A hoist's drum shaft passes through the hollow output shaft of a gearbox. This part holds the two together endwise. One goes into each of 12 machines a year.

- Hollow shaft: 60 mm bore, 84 mm outside, its end flush with the gearbox's housing, which stands still around it.
- The drum shaft ends 0.5 mm inside the hollow shaft and has an M10 thread in its middle.
- The screw is an M10 × 25 button screw. It draws the drum shaft outward until a spacer at the gearbox's other end is clamped.
- The part turns with both shafts and must not touch the housing.
- Torque goes through a key, not through this part.
- Dry room, airborne lint.

Even a large M10 washer is only 30 mm across and would drop into the 60 mm bore, so this is a disc of its own. At 80 mm across it rests on a 10 mm wide ring of the hollow shaft's end and stays 2 mm inside that shaft's rim, clear of the still housing.

The screw pulls in the middle of an open bore, so the disc has to be stiff: it is 8 mm thick. Because the drum shaft ends 0.5 mm short, the disc meets the hollow shaft first and the screw can clamp the spacer. With an M10 × 25 screw, 17 mm reach past the disc.

The hole is 10.5 mm. It is turned from C45, with 0.3 mm chamfers, and zinc plated.

CAD program (FreeCAD, mm):

```python
"""Shaft cap."""

import FreeCAD as App
import Part
from FreeCAD import Vector

DRUM_COLLAR_D = 80
SHAFT_CAP_T = 8


def outline(points):
    return Part.Face(Part.makePolygon(points + points[:1]))


def lathe(outside, inside=(), lead=0.5):
    """Half section of a turned piece. outside, inside: (diameter, length) from z = 0 up; the four end corners get a lead-in."""
    def side(steps, way):
        z, points = 0, []
        for d, length in steps:
            points += [(d / 2, z), (d / 2, z + length)]
            z += length
        (r0, _), (r1, _) = points[0], points[-1]
        return [(r0 + way * lead, 0), (r0, lead), *points[1:-1], (r1, z - lead), (r1 + way * lead, z)]
    points = side(outside, -1)
    points += side(inside, 1)[::-1] if inside else [(0, points[-1][1]), (0, 0)]
    return outline([Vector(r, 0, z) for r, z in points])


outside = DRUM_COLLAR_D
bore = 10.5
length = SHAFT_CAP_T

sleeve = lathe([(outside, length)], [(bore, length)], 0.3).revolve(Vector(0, 0, 0), Vector(0, 0, 1), 360)

result = sleeve
Part.show(result)
```
